- Backs up the ball joint of a suction pad, on the side towards the glass.
- Datum: the floor of a round recess in the pad's metal plate, on which the seat stands.
- Ball: chromed steel, 32 mm in diameter, its centre 19 mm above the datum. It has a 10 mm flat facing the floor and tilts 5 degrees each way.
- Around it: a metal cap with a 32.2 mm bore. The cap takes the sideways load at the ball's equator and holds the ball from above.
- Load on the seat: only the push along the axis when the pad drives its plunger back, 500 N at most.
- Slow, rare movement, no regular greasing, indoors.
- 1,000 a year.

A steel ball that nobody greases should run on plastic, and the push is light, so the seat is acetal turned from rod.

It is a plain ring, 31.8 mm in diameter, which drops into the cap's bore with 0.4 mm of play, and 12 mm high. That ends it 7 mm below the ball's centre, so the equator stays free for the cap, which carries the side load.

The hollow is 32.2 mm in diameter about the ball's centre, 0.2 mm over the ball. A 12 mm hole runs through the middle, where the ball has its flat and would not bear anyway. About 4 mm of acetal is left under the ball at the hole's edge.

The bearing ring between 12 and 29 mm has 547 mm², so 500 N presses with 0.9 MPa, little for acetal. The outside, hole and hollow are cut in one chucking and stay concentric.

The model, in CadQuery:

```python
"""Ball seat. z = 0 is the glass face; the floor of the plate's recess, on which the seat stands, is at z = 24."""

import cadquery as cq

PLATE_FACE = 16
PLATE_T = 12
PLATE_BACK = PLATE_FACE + PLATE_T
PILOT_H = 4
BALL_D = 32
BALL_Z = 43
BALL_PLAY = 0.2
SEAT_TOP, SEAT_HOLE = 36, 12

ball = cq.Workplane("XY", origin=(0, 0, BALL_Z)).sphere((BALL_D + BALL_PLAY) / 2)

seat = (
    cq.Workplane("XY", origin=(0, 0, PLATE_BACK - PILOT_H))
    .circle((BALL_D - BALL_PLAY) / 2)
    .circle(SEAT_HOLE / 2)
    .extrude(SEAT_TOP - PLATE_BACK + PILOT_H)
    .cut(ball)
)

result = seat
```
